Trimmings from a microtome fall off both sides and the front of its base. Design the tray that catches them.

Datum: the base's front face, at its underside, on the midline; x forward, z up. The base is 182 mm wide and runs back from x = 0. The cutting edge is at about x = -100, so the tray should reach back that far. Two cross bars, 25 mm wide, carry the tray; they lie at x = -85 and 15, with their tops at z = -10.

A 36 mm crank knob and a 40 mm dial stand out of the front face on axes at z = 26, y = -15 and 53. The knob reaches x = 31, the dial x = 23. Hands must get to both with the tray in place, and the tray must slide out from under them, then lift through an opening of 364 x 265 mm. At the height of the bars' tops the chamber's front wall stands at x = 72; it leans away above. A clamping lever over the base reaches out to about y = 94, and the tray must lift past it.

The load is only shavings. It works at -30 °C and is wiped with 70% ethanol. Yearly need: 150.

The tray has to surround the base on three sides, so it is a U. Its notch is 190 mm wide, 4 mm clear of the base on each side, and its arms reach back 105 mm. The whole is 145 mm long and about 295 mm wide, and passes the opening flat.

With bare rims the tray would miss some of the shavings: those that drop close along the base's sides would fall through the 4 mm gaps to the chamber's floor. A narrower notch is no cure, as the lever already passes it with only 1 mm to spare. So each side rim carries a soft silicone lip that reaches 9 mm inward and bends against the base. Nothing centres the tray: pushed against one side of the base, it leaves 8 mm open at the other, and the lip still closes that. The lip is only 0.5 mm thick, so that it folds into the 1 mm beside the lever as the tray lifts. It runs 102 mm back from the base's front face, just past the cutting edge.

The lips are strips of silicone sheet, 12 x 102 mm, glued along the 3 mm tops of the rims with silicone adhesive. Silicone stays soft at -30 °C and bears ethanol.

At 150 a year a steel mould would not pay, so it is polyurethane cast in a soft tool, with floor and walls 3 mm thick. Its resistance to ethanol is still to be tested, and so is the hold of the lips' glue on it.

The outer walls are 42 mm high. Round the notch the rim is only 12 mm, so its top is at z = 2. The dial's lowest point is at z = 6, and the tray slides forward beneath it. It must slide 31 mm to clear the knob; its front is at x = 40, so it has 32 mm to the chamber's wall.

The front wall drops to 14 mm over a width of 228 mm, so that hands reach knob and dial. Two small boxes are set into the front corners.

The model, in OpenSCAD:

```openscad
// Debris tray. It slides forward from under the knobs, and then lifts out.
// Here the base's front face is at x = 410, and z = 0 is the tray's underside, 10 below the base's.

$fn = 96;
eps = 0.01;

BASE_X = [-27, 410];
BASE_HALF = 91;

TRAY_PLAN = [[305, -122], [425, -148], [450, -128], [450, 128], [425, 148], [305, 122]];
TRAY_H = 42;
TRAY_RIM = 12;
WALL = 3;
CORNER_R = 8;
LIP = [9, 0.5];  // reach into the notch, thickness

back = TRAY_PLAN[0][0];
front = TRAY_PLAN[3][0];

module block(x0, x1, y0, y1, z0, z1) {
    translate([x0, y0, z0]) cube([x1 - x0, y1 - y0, z1 - z0]);
}

module oblong(x0, x1, y0, y1, r) {
    offset(r = r) offset(delta = -r)
        translate([x0, y0]) square([x1 - x0, y1 - y0]);
}

// The tray's outline, drawn in by inset
module plan(inset = 0) {
    offset(r = CORNER_R - inset) offset(delta = -CORNER_R) polygon(TRAY_PLAN);
}

module shell() {
    difference() {
        linear_extrude(TRAY_H) plan();
        translate([0, 0, WALL]) linear_extrude(TRAY_H) plan(WALL);
    }
}

module corner_box() {
    block(front - 22, front - 1, 114, 117, 0, TRAY_H);
    block(front - 25, front - 22, 114, 143, 0, TRAY_H);
}

// A strip of silicone sheet, glued on the side rim. Drawn flat: the base bends it
module lip() {
    block(back + WALL - eps, BASE_X[1], BASE_HALF + 4 - LIP[0], BASE_HALF + 7, TRAY_RIM - eps, TRAY_RIM + LIP[1]);
}

module tray() {
    difference() {
        union() {
            difference() {
                union() {
                    shell();
                    for (m = [0, 1]) mirror([0, m, 0]) corner_box();
                }
                // low in front, for the hands
                translate([front - 5, 0, 0]) rotate([90, 0, 90])
                    linear_extrude(5 + eps) oblong(-114, 114, 14, 60, 6);
            }
            block(back, BASE_X[1] + 3, -BASE_HALF - 7, BASE_HALF + 7, 0, TRAY_RIM);
        }
        block(back - eps, BASE_X[1], -BASE_HALF - 4, BASE_HALF + 4, -eps, TRAY_H + eps);
    }
    for (m = [0, 1]) mirror([0, m, 0]) lip();
}

tray();
```
